- Sets the width of a hoist trolley: a fitter moves spacers from inside a side plate to outside it, to suit the beam.
- Slides onto a 27 mm bolt.
- Inside stack, 70 mm long: between a hanger eye of 54 mm diameter and a bush end of 44 mm diameter. Ten washers, 3 mm thick and 56 mm across, are already in it.
- Outside stack, 56 mm long: between the side plate and a nut 46 mm across flats.
- Both stacks are clamped by the nut and must stay square.
- Width should be adjustable in whole millimetres a side over most of the range.
- Nothing else comes within 40 mm of the bolt's axis.
- Workshop air, handled with oily gloves.
- Four bolt ends a hoist, 3,000 hoists a year.

The ten thin washers fill 30 mm of the inside stack, which leaves 40 mm: five spacers of 8 mm. Seven more fill the 56 mm outside, so one size serves both places. Eight and three have no common factor, so by swapping pieces between the two stacks the fitter can make the inside one any whole length from 14 to 112 mm. From the 70 mm drawn, that shifts a side plate in steps of 1 mm, up to 56 mm inward or 42 mm outward. Three thin washers out and one spacer in, for instance, bring it 1 mm inward.

The 56 mm outside matches the washers and covers the hanger's eye. The 27.5 mm bore slides on the bolt.

As many as twelve can sit in one stack, so errors in parallelism add up. I therefore turn and part them from tube, which gives clean, parallel faces and wastes little at the bore. The load is mostly plain clamping, so S235 will do. Outer edges have 1 mm chamfers for the hand, and a thin phosphate coat adds almost nothing to the stack.

The model, in build123d:

```python
"""Thick spacer."""

from build123d import *

BOLT_D = 27
SPACER_D = 56
SPACER_THICK = 8
BOLT_HOLE = BOLT_D + 0.5


def outline(*corners):
    """A polygon from corners (x, y), (x, y, radius) or (x, y, -chamfer)."""
    if sum(a[0] * b[1] - a[1] * b[0] for a, b in zip(corners, corners[1:] + corners[:1])) < 0:
        corners = corners[::-1]
    with BuildSketch() as shape:
        Polygon(*[c[:2] for c in corners], align=None)
        for x, y, size in (c for c in corners if len(c) == 3):
            (fillet if size > 0 else chamfer)(shape.vertices().sort_by_distance((x, y, 0))[0], abs(size))
    return shape.sketch


def turned(*corners, mode=Mode.ADD):
    """Revolves an outline of (radius, z) about Z."""
    revolve(Plane.XZ * outline(*corners), Axis.Z, mode=mode)


def sleeve(outer, inner, start, end, edge=0.5, lead=0.5):
    """The section of a ring with chamfered edges."""
    return [(inner / 2, start, -lead), (outer / 2, start, -edge), (outer / 2, end, -edge), (inner / 2, end, -lead)]


THICK_SPACER = sleeve(SPACER_D, BOLT_HOLE, 0, SPACER_THICK, 1)
section = THICK_SPACER

with BuildPart() as part:
    turned(*section)

result = part.part
```
